This rail crosses the front of a press bench's frame at mid-height and carries the front ends of four lift bearers. Measure along it from its left end.

It spans 890 mm between two legs, 40 mm square, whose slots have an 8.2 mm mouth between lips 4.5 mm thick and are 21 mm wide behind them. Bearers, 40 mm square, meet its rear face at 136, 268, 622 and 754 mm. Uprights of the same size stand on it at 202 and 688 mm. Every bearer and upright has an M8 button-head screw in its end, with a 14 mm head and a 5 mm socket, on the rail's centre line. A valve plate needs two M6 fixings on top, at 404 and 486 mm.

Each bearer presses down with up to 155 N. The front and underside are open to a hex key. Indoor use; two a year.

The neighbours' screw heads need something to hook into, so I saw the rail from 40 mm slotted 6063-T6 profile. The same slots take the valve plate's nuts without further holes.

Six 7 mm holes let a key reach the screws: four from front to back for the bearers, two upright for the uprights. Each passes through the 8.2 mm slot mouth and cuts only the core, so the corners that carry the bending stay whole. Both ends are tapped M8, 18 mm deep, for screws that hook into the legs.

Leaving out any help from the uprights, four loads of 155 N give 63 N m at mid-span. The four hollow corners alone, about 50 mm² each at 15 mm from the axis, give 45,000 mm⁴. The stress is 63,000 × 20 / 45,000 = 28 MPa, which is low for this alloy. A drill jig places the holes.

The model, in FreeCAD:

```python
"""Front lower rail."""

import FreeCAD as App
import Part
from FreeCAD import Vector
import math

TAP_DRILL = {3: 2.5, 4: 3.3, 5: 4.2, 6: 5, 8: 6.8, 10: 8.5, 12: 10.5}
SIDES = (-1, 1)
PROFILE = 40
HALF = PROFILE / 2
STATION_X = 243
NEST_PITCH = 132
NEST_X = [s * STATION_X + t * NEST_PITCH / 2 for s in SIDES for t in SIDES]
LEG_X = 465
SLOT_W, SLOT_LIP, SLOT_DEEP, SLOT_ROOM, SLOT_RIB = 8.2, 4.5, 12.2, 21, 1.5
PROFILE_WALL, PROFILE_R, PROFILE_HUB, PROFILE_CORE, KEY_HOLE = 1.5, 4, 4.4, TAP_DRILL[8], 7
END_TAP = 18
SPAN_L = 2 * LEG_X - PROFILE


def paired(length, *offsets):
    """Places on both sides of a rail's middle."""
    return tuple(sorted(length / 2 + s * x for x in offsets for s in SIDES))


def rounded_bar(size, radius, length, x=0, y=0):
    """A square bar along z with rounded corners, centred on x, y."""
    bar = Part.makeBox(size, size, length, Vector(x - size / 2, y - size / 2, 0))
    corners = [e for e in bar.Edges if abs(e.Vertexes[0].Z - e.Vertexes[-1].Z) > length / 2]
    return bar.makeFillet(radius, corners)


def slot_outline():
    """The slot on the +y side; the corner chambers and the webs between the slots keep the profile light."""
    room, floor = SLOT_ROOM / 2, HALF - SLOT_DEEP
    lip, web = SLOT_W / 2 + 2.6, SLOT_RIB / math.sqrt(2)
    half = [(SLOT_W / 2, HALF + 1), (SLOT_W / 2, HALF - SLOT_LIP), (lip, HALF - SLOT_LIP), (lip, HALF - PROFILE_WALL),
            (room, HALF - PROFILE_WALL), (room, room + web), (PROFILE_HUB, PROFILE_HUB + web), (SLOT_W / 4, floor)]
    return [Vector(-x, y, 0) for x, y in half] + [Vector(x, y, 0) for x, y in half[::-1]]


def profile_bar(length):
    inner, outer = SLOT_ROOM / 2 + PROFILE_WALL, HALF - PROFILE_WALL
    middle = (inner + outer) / 2
    points = slot_outline()
    slot = Part.Face(Part.makePolygon(points + points[:1])).extrude(Vector(0, 0, length))
    cuts = [Part.makeCylinder(PROFILE_CORE / 2, length)]
    cuts += [slot.rotated(Vector(0, 0, 0), Vector(0, 0, 1), angle) for angle in (0, 90, 180, 270)]
    cuts += [rounded_bar(outer - inner, PROFILE_R - PROFILE_WALL, length, s * middle, t * middle)
             for s in SIDES for t in SIDES]
    return rounded_bar(PROFILE, PROFILE_R, length).cut(cuts)


def frame_member(length, across_x, across_y, tap):
    """A length of profile along z, tapped M8 for its end screws, with key holes to reach those of its neighbours."""
    holes = [Part.makeCylinder(KEY_HOLE / 2, PROFILE + 2, Vector(-HALF - 1, 0, z), Vector(1, 0, 0)) for z in across_x]
    holes += [Part.makeCylinder(KEY_HOLE / 2, PROFILE + 2, Vector(0, -HALF - 1, z), Vector(0, 1, 0)) for z in across_y]
    holes += [Part.makeCylinder(8 / 2, 2 * tap, Vector(0, 0, z - tap)) for z in (0, length)]
    return profile_bar(length).cut(holes).removeSplitter()


result = frame_member(SPAN_L, paired(SPAN_L, *NEST_X[2:]), paired(SPAN_L, STATION_X), END_TAP)
Part.show(result)
```
